- Left or right foot of a standing desk figure, one shape for both; 10,000 a year.
- It grips the leg's ankle ball, 10.2 mm, with its centre 18 mm above the floor. The leg's 4.4 mm neck leaves upward.
- It carries half of a 120 g figure.
- The ankle must hold 8 mN·m fore and aft, on a desk that slopes 8 degrees.
- The leg must be able to swing widely fore and aft.
- The other foot stands about 40 mm to the side, centre to centre.
- The ball snaps in and out by hand; fits can be held to 0.02 mm.

Wide swing fore and aft puts the two jaws left and right of the ball. Rocking then turns about the line through the jaws, where friction has the shortest lever. A 4 mm groove down each cup removes the useless middle and leaves the flanks, about 2.8 mm from that line. Each cup is 0.1 mm too close and presses with an estimated 24 N: 2 × 24 × 0.25 × 2.8 ≈ 34 mN·m, still to be tested.

The foot is one ABS moulding, so the jaws are their own springs. They rise from a pedestal 11.6 mm high, whose height sets their stiffness, with 0.6 mm coves at their roots.

The sole is about 45 mm long and 23 wide, with the toe reaching 32 mm ahead of the ankle. Pedestal, heel and toe are cored from below to keep the walls even. Two side slides form the outside of the jaws and draw first, so the jaws can spring off the ball core.

The part in FreeCAD (millimetres):

```python
"""Foot."""

import math
import FreeCAD as App
import Part
from FreeCAD import Vector

DRAFT, FIT_DRAFT = 1, 0.6
SHUT_OFF = 5  # the lean of faces where one mould half slides onto the other
SIDES = (-1, 1)
GRID = 8
HOLE_D = 4.8
COUNTERBORE_D = 6.2
COUNTERBORE_L = 0.8
BALL_D = 10.2
JAW_GRIP = 0.1  # each jaw's cup has the ball's radius and is moulded this much too close, so that it presses with its whole face
JAW_LIP = 0.1  # each jaw springs this much further as the ball passes its lip
CUP_GAP, SEAT_PLAY = 7.8, 0.2  # between the two cups the seat stands clear of the ball
LEAD_IN = 0.5
JAW_LEAD = 1.7
ANKLE_H = 18
SOLE_T = 1.6
FOOT_INSIDE, FOOT_PLATE, FOOT_COLUMN = 3.8, 6.6, 7.8  # half widths at the sole
FOOT_PLATE_LINE = [(-19, 0), (-18.8, 11), (-13.5, 12), (-6, 14.6), (-2.6, 19.4), (2.6, 19.4), (7.6, 0)]
FOOT_JAW_R = 3.4
FOOT_COLUMN_BASE = (-6, 7.8)
FOOT_RECESS = [(-3.9, 2), (-2, 18.6), (-0.8, 20), (0.8, 20), (2, 18.6), (5.6, 2)]
FOOT_RECESS_FLOOR = 6.4
FOOT_BEAD_D, FOOT_BEAD_PITCH, FOOT_BEADS = 2, 2.8, 3  # up the column's rear edge
PEDESTAL = (-6.6, 5.2, 11.6)  # front, back, height; the jaws spring from its top, so its height sets their grip
FOOT_ROOT_R = 0.6  # where the jaws leave the pedestal
CUP_RELIEF_W, CUP_RELIEF_PLAY = 4, 0.1  # a groove down each cup leaves the grip to its flanks, where it brakes the ankle most
CRADLE_W, CRADLE_H = 5.2, 15.6
PEDESTAL_WALL, CRADLE_WALL, CRADLE_ROOM_H = 1.6, 1.4, 11.2
FOOT_PISTON = [(-6, 14.4), (-19, 11.4)]
FOOT_PISTON_D = 3
FOOT_BOSS_Y, FOOT_BOSS_Z, FOOT_BOSS_D, FOOT_BOSS_HALF = -11, 4.3, 8.2, 11.4
HEEL_L, HEEL_W, HEEL_H, HEEL_WALL = 13, 7.4, 6, 1.5
TOE_BACK = -17.6
TOE_SOLE_FRONT, TOE_SOLE_BACK = (6.5, -31.6, 0), (11.2, -19, 0)
TOE_BROW, TOE_CREST = (4.8, -31, 9), (8.1, -19.4, 15)
TOE_RIDGE_FRONT = (0, -32, 9.7)
TOE_NOSE = (5.4, -32.2, 0)
TOE_SHOULDER = (0, -17.7, 8.3)
TOE_MOUTH_Y, TOE_MOUTH_H = -33, 7.4
TOE_TUNNEL = [(TOE_MOUTH_Y - TOE_MOUTH_H * math.tan(math.radians(SHUT_OFF)), 0), (TOE_MOUTH_Y, TOE_MOUTH_H), (-20.6, 13), (-19.2, 7), (-19, 0)]  # open to the front and the sole
TOE_TUNNEL_HALF, TOE_TUNNEL_LEAN, TOE_WALL = 3.9, 6.5, 1.1
TOE_POCKETS = [
    [(-30.1, 1.1), (-29.6, 8.2), (-27.9, 9.1), (-26.4, 1.1)],
    [(-25.3, 1.1), (-26.9, 9.9), (-23.7, 11.5), (-22.1, 1.1)],
    [(-20.9, 1.1), (-22.6, 12.1), (-20.2, 13.3), (-18.9, 8.2), (-18.9, 1.1)],
]


def polygon(points):
    """A closed wire through the points."""
    return Part.makePolygon(points + points[:1])


def outline(points):
    """A polygon in the YZ plane."""
    return Part.Face(polygon([Vector(0, y, z) for y, z in points]))


def oblong(y, length, width):
    """The corners of a rectangle around (0, y), clockwise."""
    return [(-length / 2, y - width / 2), (-length / 2, y + width / 2), (length / 2, y + width / 2), (length / 2, y - width / 2)]


def drafted(points, height, draft=DRAFT):
    """A prism on a convex polygon, given clockwise, that narrows upward."""
    inset = height * math.tan(math.radians(draft))
    base = [Vector(x, y, 0) for x, y in points]
    top = []
    for before, corner, after in zip(base[-1:] + base[:-1], base, base[1:] + base[:1]):
        u = (corner - before).normalize()
        v = (after - corner).normalize()
        a, b = Vector(u.y, -u.x, 0), Vector(v.y, -v.x, 0)
        top.append(corner + (a + b) * (inset / (1 + a.dot(b))) + Vector(0, 0, height))
    return Part.makeLoft([polygon(base), polygon(top)], True, True)


def sunk(points, face, floor, draft=DRAFT):
    """The room of a drafted pocket, from the height face down to floor."""
    return drafted(points, face - floor, draft).mirror(Vector(0, 0, face / 2), Vector(0, 0, 1))


def sideways(shape):
    """Turns X to Y, Y to Z and Z to X, by two reflections that leave the shape's placement at the origin."""
    return shape.mirror(Vector(0, 0, 0), Vector(1, 0, -1)).mirror(Vector(0, 0, 0), Vector(0, 1, -1))


def mirrored(shape):
    return shape.mirror(Vector(0, 0, 0), Vector(1, 0, 0))


def rod(start, end, d):
    way = Vector(*end) - Vector(*start)
    return Part.makeCylinder(d / 2, way.Length, Vector(*start), way)


def between_jaws(x, spread):
    """Half the room, at x, between two jaws that a ball has to spread by so much each."""
    return math.sqrt((BALL_D / 2) ** 2 - x ** 2) - spread


def ball_seat(lip, lead):
    """The room of a ball between jaws at +Y and -Y: two cups, and the mouth along Z with its lead-in at the height lip."""
    throat = BALL_D / 2 - JAW_GRIP - 2 * JAW_LIP
    gap = CUP_GAP / 2 - SEAT_PLAY
    radius = BALL_D / 2 + SEAT_PLAY
    cup = math.sqrt((BALL_D / 2) ** 2 - (gap + JAW_GRIP) ** 2)
    clear = math.sqrt(radius ** 2 - gap ** 2)
    pole, middle = between_jaws(0, JAW_GRIP), between_jaws(cup / 2, JAW_GRIP)
    profile = Part.Wire([
        Part.Arc(Vector(0, pole, 0), Vector(cup / 2, middle, 0), Vector(cup, gap, 0)).toShape(),
        Part.LineSegment(Vector(cup, gap, 0), Vector(clear, gap, 0)).toShape(),
        Part.Arc(Vector(clear, gap, 0), Vector(radius, 0, 0), Vector(clear, -gap, 0)).toShape(),
        Part.LineSegment(Vector(clear, -gap, 0), Vector(cup, -gap, 0)).toShape(),
        Part.Arc(Vector(cup, -gap, 0), Vector(cup / 2, -middle, 0), Vector(0, -pole, 0)).toShape(),
        Part.LineSegment(Vector(0, -pole, 0), Vector(0, pole, 0)).toShape(),
    ])
    seat = Part.Face(profile).revolve(Vector(0, 0, 0), Vector(0, 1, 0), 360)

    x = CUP_GAP / 2
    y, peak = between_jaws(x, JAW_GRIP + JAW_LIP), between_jaws(0, JAW_GRIP + JAW_LIP)
    section = Part.Wire([
        Part.Arc(Vector(x, y, 0), Vector(0, peak, 0), Vector(-x, y, 0)).toShape(),
        Part.LineSegment(Vector(-x, y, 0), Vector(-x, -y, 0)).toShape(),
        Part.Arc(Vector(-x, -y, 0), Vector(0, -peak, 0), Vector(x, -y, 0)).toShape(),
        Part.LineSegment(Vector(x, -y, 0), Vector(x, y, 0)).toShape(),
    ])
    mouth = Part.Face(section).extrude(Vector(0, 0, lip))
    funnel = Part.makeCone(throat, throat + (lead + LEAD_IN) / 2, lead + LEAD_IN, Vector(0, 0, lip - lead))
    return seat.fuse(mouth).fuse(funnel).removeSplitter()


def cut_facet(cap, *corners):
    """Takes off what lies outside the plane through three corners of the toe."""
    a, b, c = [Vector(*corner) for corner in corners]
    normal = (b - a).cross(c - a)
    outward = normal if normal.dot(a - Vector(0, -24, 5)) > 0 else normal * -1
    return cap.cut(Part.makeCylinder(10 * GRID, 10 * GRID, a, outward))


def toe():
    """The faceted toe cap, before its pockets."""
    cap = Part.makeBox(2 * GRID, 3 * GRID, 3 * GRID, Vector(0, TOE_BACK - 3 * GRID, 0))
    cap = cut_facet(cap, TOE_SOLE_FRONT, TOE_SOLE_BACK, TOE_BROW)
    cap = cut_facet(cap, TOE_BROW, TOE_CREST, TOE_RIDGE_FRONT)
    cap = cut_facet(cap, TOE_SOLE_FRONT, TOE_BROW, TOE_RIDGE_FRONT)
    cap = cut_facet(cap, TOE_NOSE, (0, TOE_NOSE[1], 0), TOE_RIDGE_FRONT)
    cap = cut_facet(cap, TOE_CREST, (0, *TOE_CREST[1:]), TOE_SHOULDER)
    cap = cut_facet(cap, (0, TOE_BACK, 0), (1, TOE_BACK, 0), TOE_SHOULDER)
    return cap.fuse(mirrored(cap)).removeSplitter()


def foot_wall(profile, inside, outside):
    """A pair of upright walls with a side profile, drafted on both faces."""
    lean = 3 * GRID * math.tan(math.radians(FIT_DRAFT))
    section = [(inside, 0), (outside, 0), (outside - lean, 3 * GRID), (inside + lean, 3 * GRID)]
    slab = Part.Face(polygon([Vector(x, -4 * GRID, z) for x, z in section])).extrude(Vector(0, 8 * GRID, 0))
    wall = profile.extrude(Vector(outside, 0, 0)).common(slab)
    return wall.fuse(mirrored(wall)).removeSplitter()


def tunnel_wedge(half):
    """The room between two walls that lean toward each other through the toe."""
    high = 2 * GRID
    top = half - high * math.tan(math.radians(TOE_TUNNEL_LEAN))
    section = polygon([Vector(-half, 0, 0), Vector(half, 0, 0), Vector(top, 0, high), Vector(-top, 0, high)])
    return Part.Face(section).extrude(Vector(0, -5 * GRID, 0))


def foot_side_rooms():
    """The toe's three pockets and the column's recess on the +X side."""
    wedge = tunnel_wedge(TOE_TUNNEL_HALF + TOE_WALL)
    rooms = [sideways(sunk(points, TOE_SOLE_BACK[0] + 1, 0, FIT_DRAFT)).cut(wedge) for points in TOE_POCKETS]
    return [*rooms, sideways(sunk(FOOT_RECESS, FOOT_COLUMN + 0.2, FOOT_RECESS_FLOOR))]


def foot_boss():
    length = FOOT_BOSS_HALF - FOOT_PLATE + 1
    radius = FOOT_BOSS_D / 2
    return Part.makeCone(radius, radius - length * math.tan(math.radians(DRAFT)), length,
                         Vector(FOOT_PLATE - 1, FOOT_BOSS_Y, FOOT_BOSS_Z), Vector(1, 0, 0))


def foot_boss_hole():
    hole = rod((FOOT_PLATE - 0.5, FOOT_BOSS_Y, FOOT_BOSS_Z), (FOOT_BOSS_HALF, FOOT_BOSS_Y, FOOT_BOSS_Z), HOLE_D)
    counterbore = rod((FOOT_BOSS_HALF - COUNTERBORE_L, FOOT_BOSS_Y, FOOT_BOSS_Z),
                      (FOOT_BOSS_HALF + COUNTERBORE_L, FOOT_BOSS_Y, FOOT_BOSS_Z), COUNTERBORE_D)
    return hole.fuse(counterbore)


def foot_cores():
    tunnel = outline(TOE_TUNNEL).extrude(Vector(2 * GRID, 0, 0)).translated(Vector(-GRID, 0, 0))
    tunnel = tunnel.common(tunnel_wedge(TOE_TUNNEL_HALF))
    # pedestal and heel are hollow from below
    front, back, high = PEDESTAL
    return [tunnel,
            drafted(oblong((front + back) / 2, 2 * FOOT_INSIDE + 1, back - front - 2 * PEDESTAL_WALL), high - PEDESTAL_WALL),
            drafted(oblong((front + back) / 2, CRADLE_W - 2 * CRADLE_WALL, back - front - 2 * PEDESTAL_WALL - 0.2), CRADLE_ROOM_H),
            drafted(oblong((back + HEEL_L - HEEL_WALL) / 2, HEEL_W - 2 * HEEL_WALL, HEEL_L - HEEL_WALL - back), HEEL_H - HEEL_WALL)]


def pedestal():
    """The block that ties the jaws together; its top runs up into each of them in a cove."""
    front, back, high = PEDESTAL
    block = drafted(oblong((front + back) / 2, 2 * FOOT_INSIDE + 2, back - front), high + FOOT_ROOT_R)
    width = 2 * FOOT_INSIDE + 0.3
    room = Part.makeBox(width, 2 * GRID, GRID, Vector(-width / 2, -GRID, high))
    room = room.makeFillet(FOOT_ROOT_R, [e for e in room.Edges if e.BoundBox.YLength > GRID])
    return block.cut(room)


def heel():
    """The drafted heel with its rounded corners."""
    x = HEEL_W / 2 - HEEL_WALL
    y0, y1 = PEDESTAL[1] - 2 + HEEL_WALL, HEEL_L - HEEL_WALL
    centres = [(x, y1), (-x, y1), (-x, y0), (x, y0)]

    def rim(radius, z):
        corners = []
        for k, (cx, cy) in enumerate(centres):
            angles = [math.radians(90 * k + turn) for turn in (0, 45, 90)]
            corners.append([Vector(cx + radius * math.cos(a), cy + radius * math.sin(a), z) for a in angles])
        edges = []
        for corner, following in zip(corners, corners[1:] + corners[:1]):
            edges.append(Part.Arc(*corner).toShape())
            edges.append(Part.LineSegment(corner[2], following[0]).toShape())
        return Part.Wire(edges)

    inset = HEEL_H * math.tan(math.radians(DRAFT))
    return Part.makeLoft([rim(HEEL_WALL, 0), rim(HEEL_WALL - inset, HEEL_H)], True, True)


def cup_relief():
    """The room of the grooves down the middle of a foot's cups, open to the mouth; the ball's centre is the origin."""
    radius = BALL_D / 2 + CUP_RELIEF_PLAY
    wide = radius + radius * math.tan(math.radians(FIT_DRAFT))
    slant = radius * math.sqrt(0.5)
    profile = Part.Wire([
        Part.LineSegment(Vector(0, 0, radius), Vector(wide, 0, radius)).toShape(),
        Part.LineSegment(Vector(wide, 0, radius), Vector(radius, 0, 0)).toShape(),
        Part.Arc(Vector(radius, 0, 0), Vector(slant, 0, -slant), Vector(0, 0, -radius)).toShape(),
        Part.LineSegment(Vector(0, 0, -radius), Vector(0, 0, radius)).toShape(),
    ])
    relief = Part.Face(profile).revolve(Vector(0, 0, 0), Vector(0, 0, 1), 360)
    return relief.common(sunk(oblong(0, 2 * BALL_D, CUP_RELIEF_W), radius, -radius, FIT_DRAFT))


front, back, _ = PEDESTAL
column_corners = [Vector(0, -FOOT_JAW_R, ANKLE_H), Vector(0, FOOT_COLUMN_BASE[0], 0),
                  Vector(0, FOOT_COLUMN_BASE[1], 0), Vector(0, FOOT_JAW_R, ANKLE_H)]
column_top = Part.Arc(column_corners[-1], Vector(0, 0, ANKLE_H + FOOT_JAW_R), column_corners[0]).toShape()
column = Part.Face(Part.Wire(Part.makePolygon(column_corners).Edges + [column_top]))

(y0, z0), (y1, z1) = FOOT_PISTON
web = outline([(y0 + 1, 0), (y0 + 1, z0), (y1, z1), (y1, 0)])
solids = [
    foot_wall(outline(FOOT_PLATE_LINE), FOOT_INSIDE, FOOT_PLATE),
    foot_wall(column, FOOT_INSIDE, FOOT_COLUMN),
    drafted(oblong((TOE_BACK - 1 + back) / 2, 2 * FOOT_INSIDE + 2, back - TOE_BACK + 1), SOLE_T),
    pedestal(),
    drafted(oblong((front + back) / 2, CRADLE_W, back - front), CRADLE_H),
    heel(),
    rod((0, y0 + 1, z0), (0, y1, z1), FOOT_PISTON_D),
    foot_wall(web, -1, FOOT_PISTON_D / 2 + 0.2),
    foot_boss(),
    mirrored(foot_boss()),
]
for side in SIDES:
    for z in [k * FOOT_BEAD_PITCH for k in range(1, FOOT_BEADS + 1)]:
        y = FOOT_COLUMN_BASE[1] + (FOOT_JAW_R - FOOT_COLUMN_BASE[1]) * z / ANKLE_H - FOOT_BEAD_D / 8
        solids.append(rod((side * (FOOT_PLATE - 0.5), y, z), (side * (FOOT_COLUMN - 0.3), y, z), FOOT_BEAD_D))

foot = toe()
for solid in solids:
    foot = foot.fuse(solid).removeSplitter()

seat = ball_seat(FOOT_JAW_R, JAW_LEAD).rotated(Vector(0, 0, 0), Vector(0, 0, 1), 90)
foot = foot.cut(seat.translated(Vector(0, 0, ANKLE_H)))
foot = foot.cut(cup_relief().translated(Vector(0, 0, ANKLE_H)))
for room in (*foot_side_rooms(), foot_boss_hole()):
    foot = foot.cut(room).cut(mirrored(room))
for core in foot_cores():
    foot = foot.cut(core)

result = foot.removeSplitter()
Part.show(result)
```
